We need the right-hand side rail of a desk laser engraver's frame. A gantry rolls along it on plastic wheels, above and below. Take the middle of the rail as datum.

- Cross rails, 20 x 20 mm, butt on the inner face, centred 240 mm either way. Their cores are tapped M5, 16 mm deep.
- A foot closes each end, 250 mm from the middle. Its M5 screw enters on the axis by 6.4 mm. The foot's side wall lies flat on the outer face.
- Wheels are 24 mm across and 11 mm wide, with 45° bevels down to a 6 mm tread. Their axes run 20.35 mm above and below the rail's axis.
- A toothed belt, 6 x 1.38 mm, lies along the top beneath the wheels.

The worst load is 30 N down at mid-length. Sag there should stay under 0.2 mm. Dust is normal. Yearly need: 20,000.

The rail has to be track, belt channel and frame member at once, so I take a standard 20 x 20 V-slot section in aluminium 6063, extruded, sawn to 500 mm and anodised.

The slot's 9.2 mm mouth has 45° flanks that match the wheels. The tread sinks 1.65 mm into a slot 5.9 mm deep, which leaves 4.25 mm for the belt beneath it.

With I about 6,900 mm⁴ and 480 mm between supports, 30 N gives 30 x 480³ / (48 x 69,000 x 6,900) = 0.15 mm of sag.

Each cross rail is drawn on by an M5 screw through a 5.5 mm hole. A 9 mm counterbore, 6 mm deep, sinks the cap head below the face, so the foot can lie flat. The 4.2 mm core is already M5 tapping size. I tap it 10 mm deep at each end, and the foot's screw stops 0.8 mm short of the cross hole.

The part in CadQuery (millimetres):

```python
"""Right rail."""

import cadquery as cq

DEPTH = 500
RAIL, RAIL_R, CORE_D = 20, 1, 4.2
SLOT_MOUTH, SLOT_NECK, SLOT_ROOM, SLOT_LIP, SLOT_FLOOR = 9.2, 6.2, 11, 1.8, 5.9  # standard 6 mm V-slot
CORNER_AT, CORNER_SEAT, CORNER_ROOM, M5_HOLE = (DEPTH - RAIL) / 2, 6, 9, 5.5  # a sunk screw draws each cross rail onto the side rail


def mirrored(half):
    """An outline from its right half."""
    return [*half, *[(-x, y) for x, y in reversed(half)]]


def rail_blank(length):
    top, neck, room = RAIL / 2, SLOT_NECK / 2, SLOT_ROOM / 2
    floor = top - SLOT_FLOOR
    slot = [(neck, floor), (room, floor + room - neck), (room, top - SLOT_LIP), (neck, top - SLOT_LIP),
            (neck, top - SLOT_MOUTH / 2 + neck), (SLOT_MOUTH / 2, top)]
    groove = cq.Workplane("YZ").polyline(mirrored(slot)).close().extrude(length / 2, both=True)
    blank = cq.Workplane("XY").box(length, RAIL, RAIL).edges("|X").fillet(RAIL_R)
    for k in range(4):
        blank = blank.cut(groove.rotate((0, 0, 0), (1, 0, 0), 90 * k))
    return blank.cut(cq.Workplane("YZ").circle(CORE_D / 2).extrude(length / 2, both=True))


length = DEPTH
outer = -1

rail = rail_blank(length)
for end in (-1, 1):
    rail = rail.cut(
        cq.Workplane("YZ", origin=(end * length / 2, 0, 0)).circle(5 / 2).extrude(-end * RAIL / 2)
    )

result = (
    rail.copyWorkplane(cq.Workplane("XZ", origin=(0, outer * RAIL / 2, 0)))
    .pushPoints([(-CORNER_AT, 0), (CORNER_AT, 0)])
    .cboreHole(M5_HOLE, CORNER_ROOM, CORNER_SEAT)
)
```
